A process chamber with an ISO-K100 port, using claw clamps or a bolted collar, meets its vacuum pump at this part, which needs a 130 mm flange 12 mm thick and a 102 mm recess left free for 4.5 mm behind the sealing face. Further in it holds a removable screen, 101.7 mm across and 0.5 mm thick, under a spring ring of 2 mm wire, 103.4 mm outside; 20 mm behind the face begins the pump's 304L housing, with a 105 mm register bore 2 mm deep and a 97 mm throat below. Air presses the joint together with 0.1 × π/4 × 102² = 0.8 kN, the inside sees 1e-8 mbar, halogen etch gas and 120 °C, no pocket may trap gas, and 1,200 are made a year.

I use 304L because it welds to a housing of the same steel and can stand bare in the etch gas. The part is turned, and passivated after welding.

The screen's ledge lies 8.5 mm behind the sealing face. Screen and wire take 2.5 mm of that, so 6 mm stays free where the centring ring needs 4.5. The ledge is 2.5 mm wide, from the 97 mm throat to the 102 mm recess. A groove 2 mm high and 103.4 mm across catches 0.7 mm of the wire.

On the back, a groove from 115 to 125 mm, 2 mm deep, takes the claws. A 3 mm round groove in the rim takes the retaining ring of a bolted collar.

The lower edge of the bore has a 2.5 mm bevel, so the weld is filled from the vacuum side. Behind it the 104.9 mm register has 0.1 mm of play and ends in a 0.2 mm gap, both open to the air, so nothing is trapped.

The model, in FreeCAD:

```python
"""Inlet flange. z runs up from the lower end, in the housing's register, to the sealing face at z = 22."""

import FreeCAD as App
import Part
from FreeCAD import Vector

FLANGE_D, FLANGE_T, FLANGE_H, RECESS_D, BEVEL_W, BEVEL_H = 130, 12, 22, 102, 2.5, 0.7
CLAW_D, CLAW_W, CLAW_H, NECK_D, THROAT_D, LEDGE = 120, 5, 2, 108, 97, 8.5
RIM_GROOVE = 3  # for the ISO 1609 retaining ring of a bolted collar
REGISTER_D, REGISTER_H, WELD_BEVEL = 105, 2, 2.5  # weld joint to the housing
SCREEN_T = 0.5
CLIP_WIRE = 2
CLIP_R = 50.7
STACK_PLAY = 0.1


def section(*corners):
    """Half section to revolve, from corners (diameter, z)."""
    points = [Vector(d / 2, 0, z) for d, z in corners]
    return Part.Face(Part.makePolygon(points + points[:1]))


ledge, back, groove = FLANGE_H - LEDGE, FLANGE_H - FLANGE_T, 2 * CLIP_R + CLIP_WIRE
lip, step = ledge + SCREEN_T + CLIP_WIRE, REGISTER_H + 0.2
profile = section((THROAT_D, WELD_BEVEL), (THROAT_D + 2 * WELD_BEVEL, 0),
                  (REGISTER_D - STACK_PLAY, 0), (REGISTER_D - STACK_PLAY, step), (NECK_D, step),
                  (NECK_D, back), (FLANGE_D, back), (FLANGE_D, FLANGE_H - BEVEL_H),
                  (FLANGE_D - 2 * BEVEL_W, FLANGE_H), (RECESS_D, FLANGE_H), (RECESS_D, lip), (groove, lip),
                  (groove, lip - CLIP_WIRE), (RECESS_D, lip - CLIP_WIRE), (RECESS_D, ledge), (THROAT_D, ledge))
flange = profile.revolve(Vector(0, 0, 0), Vector(0, 0, 1), 360)

# claw groove
claw_groove = Part.makeCylinder((CLAW_D + CLAW_W) / 2, CLAW_H, Vector(0, 0, back)).cut(
    Part.makeCylinder((CLAW_D - CLAW_W) / 2, CLAW_H, Vector(0, 0, back)))
flange = flange.cut(claw_groove)

rim_groove = Part.makeTorus(FLANGE_D / 2, RIM_GROOVE / 2, Vector(0, 0, FLANGE_H - FLANGE_T / 2))
flange = flange.cut(rim_groove)

result = flange
Part.show(result)
```
